A navigation light shines outward through the nose of a drone's cast motor pod, and this part closes its window while letting the light through. The window is cut down from the flat joint between the pod's halves: 22 mm wide at the joint, 9 mm deep, with its sides closing in by 3° each. The nose is round, 49 mm in radius about the motor's axis at the joint and sloping inward by 0.7 mm over 12 mm of depth, with a 2 mm wall. The upper half closes the window from above. When the drone is stored, it stands on these noses, so the ground must never load this part. It sees sun, rain, dust and pesticide mist; 7,200 are wanted a year.

It needs to be clear and tough, so I mould it in polycarbonate. It must be a UV-stabilised grade, as plain polycarbonate yellows in the sun. Solvents in some pesticides can craze it, above all where it is under stress; that risk stays open until bonded lenses have been wetted with the sprays in use. The window's tapered sides are draft for this part too, so it drops in from the joint like a wedge and is bonded at its edges.

The width is 21.8 mm at the top, which leaves 0.1 mm a side for glue. It is 8.8 mm high, and the pod's upper half then traps it. A lens that fills the full 9 mm of depth leaves no height for the glue beneath: a film of 0.1 mm lifts it 0.1 mm above the joint, and the upper half then presses on it or doesn't close. The 0.2 mm under its lower edge takes that film and leaves 0.1 mm for tolerance.

The outer face follows the nose's curve at 48.4 mm radius, 0.6 mm behind the metal, and slopes with it. On flat ground the nose therefore takes the load and the lens stays clear. A stone could still touch it. Nothing in the window stops the lens from sliding in or out, so I have it glued in a jig that bears on the metal nose and holds its face 0.6 mm back until the glue has set.

The lens is 3 mm thick at the top and 2.3 mm at the bottom. Since it stands back from the face, it reaches 0.8 to 1.6 mm past the wall's inner side, and some 1.4 mm of the wall's thickness remains as bonding edge.

CAD program (CadQuery, mm):

```python
"""Lens."""

from math import radians, tan
import cadquery as cq

DRAFT = 3
NOSE_REACH = 49
LENS_W, LENS_H = 22, 9
LENS_LIFT = 0.2  # room under the lens for glue and tolerance
LENS_FACE = NOSE_REACH - 0.6  # folded, the aircraft rests on the pods' metal noses


def turned(points):
    """Revolves an outline of (radius, z) about Z."""
    return cq.Workplane("XZ").polyline(points).close().revolve(360, (0, 0, 0), (0, 1, 0))


def cast_block(x, y, start, end, draft=DRAFT):
    """A block between the limits x and y at z = start, which narrows toward z = end."""
    lean = abs(end - start) * tan(radians(draft))
    width, depth = x[1] - x[0], y[1] - y[0]
    return (
        cq.Workplane("XY", origin=(sum(x) / 2, sum(y) / 2, start))
        .rect(width, depth)
        .workplane(offset=end - start)
        .rect(width - 2 * lean, depth - 2 * lean)
        .loft(ruled=True)
    )


lens = turned(
    [(LENS_FACE - 3, 0), (LENS_FACE, 0), (LENS_FACE - 0.5, -LENS_H), (LENS_FACE - 2.8, -LENS_H)]
).intersect(
    cast_block((NOSE_REACH - 8, NOSE_REACH + 4), (0.1 - LENS_W / 2, LENS_W / 2 - 0.1), 0, LENS_LIFT - LENS_H)
)

result = lens
```
